A robot car has a pair of lamps at each corner, shining level ahead or astern. Design the piece that holds one pair upright on the deck and feeds both.

- Lamps: two 5 mm LEDs with a 5.8 mm flange, and leads 0.5 mm square, 2.54 mm apart.
- Deck: 1.6 mm thick, with a slot 10.5 x 1.8 mm across the car. On each long side are two lands, 4.2 mm apart.
- A body panel stands 11 mm outboard of the slot's middle.
- Current: 20 mA a lamp. There is no load but a child's fingers.
- It is fitted in the factory, 12,000 a year.

LEDs on bent leads would be pushed out of line by the first finger. A small upright board of 1.6 mm FR4 holds them square and brings their current down to the deck through its soldered foot. At this size many share one panel, etched and routed together.

The lamps stand 7.6 apart, which leaves 1.8 mm between their flanges. At 3.9 mm up, the flanges clear the deck by 1 mm. The outline follows the lamps in two humps of 3.6 mm radius, 0.7 beyond the flanges, with a rounded valley between them that a router can cut. The whole board is 14.8 wide, so it stays 3.6 mm clear of the body panel.

The foot is 9 wide, to cover both pairs of lands, and 3.6 long. It stands 2 mm out below the deck for the solder. The lead holes are 0.9 mm.

The part in FreeCAD (millimetres):

```python
"""Lamp board, drawn lying flat: y is the height above the deck, and the lamps sit on the top face."""

import math
import FreeCAD as App
import Part
from FreeCAD import Vector

T = 1.6  # laminate
RELIEF = 0.5  # radius routed into the root of a tab, so that its shoulder seats
LEAD_IN = 0.5  # chamfer on the tip of a tab
FOOT_L = 3.6  # tabs that the maker solders
PITCH = 2.54
LAMP_APART, LAMP_HIGH, LAMP_HUMP_R, LAMP_VALLEY_R = 7.6, 3.9, 3.6, 1.2
LAMP_FOOT_W = 9
LED_HOLE = 0.9


def pair(apart):
    return (-apart / 2, apart / 2)


def line(*points):
    return Part.makePolygon([Vector(x, y, 0) for x, y in points]).Edges


def arc(*points):
    return [Part.Arc(*[Vector(x, y, 0) for x, y in points]).toShape()]


valley = LAMP_HIGH + math.sqrt((LAMP_HUMP_R + LAMP_VALLEY_R) ** 2 - (LAMP_APART / 2) ** 2)

# where the humps run into the valley
part_way = LAMP_HUMP_R / (LAMP_HUMP_R + LAMP_VALLEY_R)
join_x = LAMP_APART / 2 * (1 - part_way)
join_y = LAMP_HIGH + (valley - LAMP_HIGH) * part_way

side = LAMP_APART / 2 + LAMP_HUMP_R
top = LAMP_HIGH + LAMP_HUMP_R
foot = LAMP_FOOT_W / 2

outline = (
    line((-side, LAMP_HIGH), (-side, 0), (-foot - 2 * RELIEF, 0))
    + arc((-foot - 2 * RELIEF, 0), (-foot - RELIEF, RELIEF), (-foot, 0))
    + line(
        (-foot, 0),
        (-foot, LEAD_IN - FOOT_L),
        (LEAD_IN - foot, -FOOT_L),
        (foot - LEAD_IN, -FOOT_L),
        (foot, LEAD_IN - FOOT_L),
        (foot, 0),
    )
    + arc((foot, 0), (foot + RELIEF, RELIEF), (foot + 2 * RELIEF, 0))
    + line((foot + 2 * RELIEF, 0), (side, 0), (side, LAMP_HIGH))
    + arc((side, LAMP_HIGH), (LAMP_APART / 2, top), (join_x, join_y))
    + arc((join_x, join_y), (0, valley - LAMP_VALLEY_R), (-join_x, join_y))
    + arc((-join_x, join_y), (-LAMP_APART / 2, top), (-side, LAMP_HIGH))
)
board = Part.Face(Part.Wire(outline)).extrude(Vector(0, 0, T))

holes = [
    Part.makeCylinder(LED_HOLE / 2, T + 2, Vector(x + dx, LAMP_HIGH, -1))
    for x in pair(LAMP_APART)
    for dx in pair(PITCH)
]
board = board.cut(Part.makeCompound(holes))

result = board
Part.show(result)
```
